This link joins the shoulder to the elbow of a desktop robot arm that lifts 50 g. Take the shoulder axis as the origin, x toward the elbow, and z = 0 as the plane of both servo horns' faces.

The elbow axis is at x = 120, parallel to the shoulder's. Each horn is 20 across, with a centring ring 7.8 across and 1 high, and takes two 2.5 screws at 7 either side of its axis, along x. At both horns the neighbouring links lie behind z = 0, so screws must go in from the front. The horns can deliver 0.85 N m; the level, loaded arm puts 0.62 N m on the shoulder.

Four flat servo leads must run from elbow to shoulder out of harm's way. Their plugs are 7.6 x 2.5 x 14. A rubber band 4 wide pulls with up to 13 N at a point 29 from the shoulder axis, 140° from x, centred on z = 6.3.

Indoor use; 100 a year.

Screws from the front and leads along the inside suggest a hollow link with an open cup at each end. It is printed in PLA, lying on the horn face, so the layers run lengthwise and carry the bending.

Each cup is 42 wide with 3 mm walls and a 4.4 mm floor. The floor has an 8.2 hole for the horn's ring and two holes drilled to 2.55. At stall each screw bears 0.85 / 0.014 = 61 N, and a loose hole would show as play at the gripper. The rims drop toward the tips, which opens the cups to a driver and to the leads.

Between the cups the link is 20 thick and narrows to 29.5. The passage is 10 wide, so a 7.6 plug can be drawn past the other leads. Its roof slopes at 45° and prints without support.

The band sits on a 6 mm peg on a lug beside the shoulder cup. The peg's head, 8 across, keeps it on.

The part in CadQuery (millimetres):

```python
"""Upper arm. From the shoulder's axis along x; z = 0 lies on the two horns."""

import math
import cadquery as cq

HORN_HOLES = 7
LEAD_IN = 0.5
FITTED_STANDARD = 2.55  # drilled for the two 2.5 screws of a round horn, whose shanks carry its torque with 0.4 degrees of play
SPIGOT_HOLE = 8.2
UPPER_L, RING_R, RING_WALL, RING_FLOOR, RIM_R, UPPER_T = 120, 21, 3, 4.4, 1, 20
ELBOW_RING_L = 3  # the elbow's ring is drawn out toward the middle
SHOULDER_SCOOP = (-RING_R - 1, 11), (0, 14.5), (RING_R + 2, UPPER_T + 1.5)  # the rims, seen from the side
ELBOW_SCOOP = (UPPER_L + RING_R + 1, 9.5), (UPPER_L, 12), (UPPER_L - RING_R - ELBOW_RING_L - 1, UPPER_T + 1.5)
WAIST_W, FLARE_W, FLARE_X, SIDE_H, SIDE_IN, SPINE_STEP = 29.5, 39, 4, 4, 9.5, 1
PASSAGE_W, PASSAGE_Z = 10, (6.5, 14, 17.5)  # floor, eaves and ridge
HOOK_R, HOOK_ANGLE, HOOK_W, HOOK_T, PEG_D, PEG_H = 29, 140, 8, 4, 6, 10.4


def section(x, width):
    half, crest = width / 2, UPPER_T - SPINE_STEP
    # The sides rise upright from SIDE_H and curve in to the crest
    rise = crest - SIDE_H
    radius = (SIDE_IN**2 + rise**2) / (2 * SIDE_IN)
    turn = math.atan2(rise, radius - SIDE_IN) / 2
    mid_y = half - radius + radius * math.cos(turn)
    mid_z = SIDE_H + radius * math.sin(turn)
    return (
        cq.Workplane("YZ", origin=(x, 0, 0))
        .moveTo(-half, SIDE_H)
        .lineTo(-half, 0)
        .lineTo(half, 0)
        .lineTo(half, SIDE_H)
        .threePointArc((mid_y, mid_z), (half - SIDE_IN, crest))
        .lineTo(half - SIDE_IN, UPPER_T)
        .lineTo(SIDE_IN - half, UPPER_T)
        .lineTo(SIDE_IN - half, crest)
        .threePointArc((-mid_y, mid_z), (-half, SIDE_H))
        .close()
        .val()
    )


def rings(z, radius, height):
    return (
        cq.Workplane("XY", origin=(0, 0, z))
        .circle(radius)
        .pushPoints([(UPPER_L - ELBOW_RING_L / 2, 0)])
        .slot2D(ELBOW_RING_L + 2 * radius, 2 * radius)
        .extrude(height)
    )


ends = [(0, 0), (UPPER_L, 0)]
arm = cq.Workplane(
    obj=cq.Solid.makeLoft(
        [section(FLARE_X, FLARE_W), section(UPPER_L / 2, WAIST_W), section(UPPER_L - FLARE_X, FLARE_W)]
    )
)
arm = arm.union(rings(0, RING_R, UPPER_T + 1))

# Both rings are scooped down toward the tips
for tip, middle, last in (SHOULDER_SCOOP, ELBOW_SCOOP):
    scoop = (
        cq.Workplane("XZ", origin=(0, RING_R + 1, 0))
        .moveTo(*tip)
        .threePointArc(middle, last)
        .lineTo(tip[0], last[1])
        .close()
        .extrude(2 * (RING_R + 1))
    )
    arm = arm.cut(scoop)
arm = arm.cut(rings(RING_FLOOR, RING_R - RING_WALL, UPPER_T))
rims = arm.faces("%CYLINDER").filter(lambda f: f.normalAt().z > 0.5 and len(f.innerWires()) == 1).vals()
arm = arm.newObject([edge for rim in rims for edge in rim.innerWires()[0].Edges()]).fillet(RIM_R)

# Holes for the spigots, with a lead-in, and for the horns' screws
underside = cq.Workplane(cq.Plane(origin=(0, 0, 0), xDir=(1, 0, 0), normal=(0, 0, -1)))
arm = (
    arm.copyWorkplane(underside)
    .pushPoints(ends)
    .cskHole(SPIGOT_HOLE, SPIGOT_HOLE + 2 * LEAD_IN, 90)
)
arm = (
    arm.copyWorkplane(underside)
    .pushPoints([(x + side * HORN_HOLES, y) for x, y in ends for side in (-1, 1)])
    .hole(FITTED_STANDARD)
)

# Passage for four leads, wide enough to draw a plug past the others, with a roof that prints without support
floor, eaves, ridge = PASSAGE_Z
passage = (
    cq.Workplane("YZ")
    .polyline([
        (-PASSAGE_W / 2, floor),
        (PASSAGE_W / 2, floor),
        (PASSAGE_W / 2, eaves),
        (PASSAGE_W / 2 + eaves - ridge, ridge),
        (ridge - eaves - PASSAGE_W / 2, ridge),
        (-PASSAGE_W / 2, eaves),
    ])
    .close()
    .extrude(UPPER_L)
)
arm = arm.cut(passage)

# Lug and headed peg for the rubber band
lug = (
    cq.Workplane("XY")
    .box(HOOK_R - RING_R + HOOK_W - 1, HOOK_W, HOOK_T, centered=(True, True, False))
    .edges("|Z")
    .fillet(2.5)
    .translate(((RING_R + HOOK_R) / 2 + 0.5, 0, 0))
)
peg = (
    cq.Workplane("XZ")
    .polyline([
        (0, 0),
        (PEG_D / 2, 0),
        (PEG_D / 2, PEG_H - 1.8),
        (PEG_D / 2 + 1, PEG_H - 0.8),
        (PEG_D / 2 + 1, PEG_H),
        (0, PEG_H),
    ])
    .close()
    .revolve(360, (0, 0, 0), (0, 1, 0))
    .translate((HOOK_R, 0, 0))
)
hook = lug.union(peg).rotate((0, 0, 0), (0, 0, 1), HOOK_ANGLE)

result = arm.union(hook)
```
